A 20 mm steel shelf in our stacker truck carries a swivel castor and two of the drive unit's three mounts. Its inner edge hangs free, and I need a support that ties it to the upright steel wall behind.

Datum: the line where the wall's face meets the shelf's underside. A weld runs along that line. The support stands square to the wall, with its middle 60 mm in from the shelf's free edge.

Through the shelf, the floor pushes this support upward, centred 180 mm from the wall, with 3.6 kN in steady running and 7 kN over floor joints.

The wall is free for 240 mm below the datum. A cable's hole in the shelf begins 293 mm from the wall, so end before it. Sideways you have 12 mm each way from the support's middle. Dry warehouse, 150 a year.

The support works as a cantilever in its own plane, so one flat plate on edge is enough. I cut it by laser from 10 mm S235, which welds readily to both neighbours.

It runs 270 mm along the shelf, 23 short of the cable's hole. At the wall it reaches 162 down, and it tapers to 30 at the tip, because the bending moment falls away from the wall.

The corner at the datum is cut off by 15 mm, so that the weld between shelf and wall passes through unbroken. That leaves 147 mm of depth on the wall. At 7 kN the moment there is 7 × 0.18 = 1.26 kN·m, and the plate alone sees 1.26 × 10⁶ / (10 × 147² / 6) = 35 MPa. That depth also keeps the shelf stiff under the drive's mounts.

The part in OpenSCAD (millimetres):

```openscad
// Drive gusset. The brief's datum line lies at x = 570, z = 282; x runs away from the wall, z up from the floor, and the plate's middle is at y = 5.

$fn = 96;

SHIM_T = 2;
WALL_T = 10;
MIDWALL_X = 560;
BAY_X = MIDWALL_X + WALL_T;  // the drive compartment begins here
CASTOR_H = 278;
CASTOR_SHIMS = 2;  // they come out as the drive wheel wears
LEDGE_Z = CASTOR_H + CASTOR_SHIMS * SHIM_T;

module drive_gusset() {
    translate([0, WALL_T, 0])
        rotate([90, 0, 0])
            linear_extrude(height = WALL_T)
                polygon([
                    [BAY_X, 120],
                    [BAY_X + 30, 120],
                    [840, LEDGE_Z - 30],
                    [840, LEDGE_Z],
                    [BAY_X + 15, LEDGE_Z],
                    [BAY_X, LEDGE_Z - 15]
                ]);
}

drive_gusset();
```
